Design the blade for a 350 g electric helicopter drone whose two blades turn at 3,200 rpm. A hire fleet flies it, so blades get knocked and replaced.

Datum: the fold bolt's axis, 21 mm from the mast; x outward, y toward the leading edge, z 0 at the middle of the root.

- Holder: a slot 4.04 high whose floor is at x -4.4. Its lugs end at x 3.2 and are 10 wide. The bolt's sleeve is 3 mm.
- The blade folds ±90° in the slot.
- Tip no further out than x 155.
- The pair lifts 3.4 N in hover. The controls give up to 14° of collective pitch.
- Turning at speed, each blade may pull up to 90 N on its bolt.
- Pairs must match in weight and shape.
- 240 a year, plus spares.

Matched pairs and steady replacement favour a mould, and one small two-plate tool is enough. I use nylon with 30% glass, gated at the root so that the fibres lie along the span. It is much stiffer than plain nylon, which would twist more under load.

The root is a disc 8.4 mm across and 4 thick, which clears the slot's floor by 0.2 mm as it folds. At its hole the pull is 90 / (5.3 × 4) = 4.2 MPa.

The chord is 22 mm and the section 2.8 thick over most of the span. Its underside is flat, which lifts as a symmetric section does at 4° more pitch; with only 14° available, that matters. The leading edge lies partway down toward that flat. A trailing edge 0.8 mm thick fills in the mould and survives handling.

The last 30 mm narrows, thins and sweeps back to the tip.

The model, in build123d:

```python
"""Main blade."""

import functools
import math
from build123d import *

ROTOR_R = 176
BOLT_X = 21
GRIP_H = 7.4
NUT_SLEEVE = (3, GRIP_H - 0.25)
SLEEVE_PLAY = 0.05
ROOT_T, ROOT_R, CUFF_X = 4, 4.2, 15
BLADE = [(CUFF_X - 1, 5.2, 12.4, 2.8), (22, 6, 18, 2.8), (34, 6.2, 22, 2.8), (125, 6.2, 22, 2.8), (131, 4.8, 20.6, 2), (137, 1.6, 17.4, 1.3), (146, -5.8, 10, 1.1), (ROTOR_R - BOLT_X - 0.5, -13.3, 2.5, 1.1)]
BLADE_EDGE = 0.8  # a blunt trailing edge
BLADE_DROOP = 0.45  # the leading edge lies this share of the way from the middle down to the flat underside


def cosd(angle):
    return math.cos(math.radians(angle))


def half_thickness(u, thick, edge):
    """Of a four-digit aerofoil with a blunt trailing edge, at a share u of its chord."""
    return 5 * (thick - 0.3 * edge) * (0.2969 * u ** 0.5 - 0.126 * u - 0.3516 * u ** 2 + 0.2843 * u ** 3 - 0.1036 * u ** 4) + edge / 2 * u


def wing_section(point, sides):
    """Two splines from the leading edge, through point(u, side), and the trailing edge between them."""
    shares = [1 - cosd(a) for a in range(0, 91, 15)]
    skins = [Edge.make_spline([point(u, side) for u in shares], parameters=list(range(len(shares)))) for side in sides]
    return Wire([*skins, Edge.make_line(skins[0] @ 1, skins[1] @ 1)])


def aerofoil(x, lead, chord, thick):
    """A flat-bottomed section with a blunt trailing edge, which lifts as a symmetric one does at 4 degrees more."""
    half = lambda u: half_thickness(u, thick, BLADE_EDGE)
    under = lambda u: -thick / 2 + (1 - BLADE_DROOP) * (thick / 2 - half(u)) * (u < 0.25)
    return wing_section(lambda u, k: Vector(x, lead - chord * u, under(u) + k * half(u)), (2, 0))


@functools.cache
def make_main_blade():
    """From its bolt; the leading edge is at +y."""
    _, lead, chord, _ = BLADE[0]
    with BuildPart() as blade:
        with BuildSketch():
            Circle(ROOT_R)
            Polygon((0, -ROOT_R), (7, -ROOT_R), (CUFF_X, lead - chord - 1.2), (CUFF_X, lead + 0.5), (7, ROOT_R), (0, ROOT_R), align=None)
        extrude(amount=ROOT_T / 2, both=True)
        chamfer(blade.edges().filter_by(Axis.Y).group_by(Axis.X)[-1], 0.5)
        add(Solid.make_loft([aerofoil(*row) for row in BLADE], ruled=True))
        Hole(NUT_SLEEVE[0] / 2 + SLEEVE_PLAY)
    return blade.part


result = make_main_blade()
```
